- Carbon booms, 16 mm outside with 1 mm walls, carry an aircraft's lift motors. Each is clamped at four places; this part is the removable half of every clamp.
- Datum: the boom's axis.
- The fixed half is 18 long and holds the boom in a half-round seat. Its joint face stops 0.3 short of the axis. Two M3 threads stand square to that face, 12 to either side.
- Tightening: 0.6 N m a screw, about 1,000 N each.
- Worst load from the boom: 75 N against this part, at full thrust on one motor.
- At the motors a propeller turns above it; stay within 16 of the datum on that side.
- Outdoors, 0 to 40 °C; taken off and refitted often.
- Eight per aircraft, 1,600 a year.

The screws' 2,000 N dwarf the boom's 75 N, so the cap is designed for tightening. Plastic would creep and let go, so it is milled from 6061-T6: joint face, groove and holes in one setting, then turned over for the ears and the crown. Black anodising protects it.

The groove has the boom's radius of 8, centred 0.3 outside the joint face. With the same on the fixed half a gap of 0.6 stays open, so the screws squeeze the boom and not the faces. Over 18 mm the pressure is 2,000/(16 x 18) = 7 MPa, gentle enough for a thin tube.

The ears are 6 thick and reach 16 from the middle, with 3.4 holes at 12. The crown is 17 wide and 9.6 high with bevelled corners, and ends 9.9 from the boom's axis, clear of the propeller. It leaves 1.9 of metal over the boom. That is the thinnest section, and is to be proved at the full screw torque.

CAD program (OpenSCAD, mm):

```openscad
// Clamp cap. The other half of all eight boom clamps; z = 0 is the joint face, and the boom's axis lies along x at z = -0.3.

$fn = 96;

SIDES = [1, -1];  // left, right
M3_CLEAR = 3.4;
BOOM_D = 16;
CLAMP_L = 18;
CLAMP_W = 32;
CLAMP_SCREW_Y = 12;
CLAMP_GAP = 0.3;
CAP_EAR = 6;
CAP_CROWN = 17;
CAP_H = 9.6;
CAP_BEVEL = 3;
eps = 0.01;

ear = CLAMP_W / 2;
crown = CAP_CROWN / 2;
half = [
    [ear, 0],
    [ear, CAP_EAR],
    [crown, CAP_EAR],
    [crown, CAP_H - CAP_BEVEL],
    [crown - CAP_BEVEL, CAP_H]
];

module profile() {
    difference() {
        polygon(concat(half, [for (i = [len(half) - 1 : -1 : 0]) [-half[i][0], half[i][1]]]));
        translate([0, -CLAMP_GAP]) circle(d = BOOM_D);
    }
}

module cap() {
    difference() {
        rotate([90, 0, 90])
            linear_extrude(height = CLAMP_L, center = true)
                profile();
        for (s = SIDES)
            translate([0, s * CLAMP_SCREW_Y, -eps])
                cylinder(d = M3_CLEAR, h = CAP_EAR + 2 * eps);
    }
}

cap();
```
